A floor scrubber's water tank is filled through a strainer in its sloping nose, and this cover closes the opening against splashes and dirt. It lies on the strainer's plate, a convex cylinder of 609 mm radius with its axis across the machine, tilted 52.5° from level at the opening, 120 long and 142 to 170 wide; measured from that face, the round opening is 71 across at the top, 70.2 at 17.7 deep, and has its floor at 18.5, while two flush screw heads of 7 mm sit 52 to either side of its centre. The operator pulls the cover off with wet fingers several times a day, without tools, and 2,000 are needed a year.

Wet fingers need something to pinch, and a knob would stick out of the nose. So the grip goes inward. Two D-shaped finger cups, 14.5 deep, leave a bar 12 wide between them.

The same cups are the plug. They reach 14 mm into the strainer with 0.25 to 0.3 mm of play all round, which keeps the cover from sliding down the slope and still lets it pull out freely. They stop 4.5 above the strainer's floor.

The plate is 3 mm thick and curved to the strainer's 609 radius, so it lies flat on it. At 102 long and 120 to 138 wide it also covers both screw heads.

It is injection moulded in polypropylene, which takes water and detergent. The cups' walls are 2.5 mm, close to the plate's thickness, and taper by 1° so that they leave the mould.

The model, in CadQuery:

```python
"""Fill cover. The origin is at the opening's centre on the tank's nose, 3 below the face of the strainer's plate; z points out of the tank and x up the slope."""

import math
import cadquery as cq

NOSE_R = 606
FILL_D = 76


def nose_plate(length, lower, upper, height):
    """A plate 3 thick that lies on the nose."""
    blank = (
        cq.Workplane("XY", origin=(0, 0, -10))
        .polyline([(-length, -lower), (length, -upper), (length, upper), (-length, lower)])
        .close()
        .extrude(30)
        .edges("|Z")
        .fillet(3)
    )
    skin = (
        cq.Workplane("XZ", origin=(0, 0, -NOSE_R))
        .circle(NOSE_R + height + 3)
        .circle(NOSE_R + height)
        .extrude(400, both=True)
    )
    return blank.intersect(skin)


def finger_cups(w):
    depth = 15.5
    draft = depth * math.tan(math.radians(1))
    radius = FILL_D / 2 - 2.8 - w
    bar = 7 + 2 * w
    top = cq.Workplane("XY", origin=(0, 0, 4.5 + w))
    cup = top.circle(radius).workplane(offset=-depth).circle(radius - draft).loft(ruled=True)
    gap = (
        top.rect(bar, FILL_D)
        .workplane(offset=-depth)
        .rect(bar + 2 * draft, FILL_D)
        .loft(ruled=True)
    )
    return cup.cut(gap)


result = (
    nose_plate(51, 60, 69, 3)
    .union(finger_cups(0))  # they plug into the screen and leave a bar to lift it by
    .cut(finger_cups(2.5))
)
```
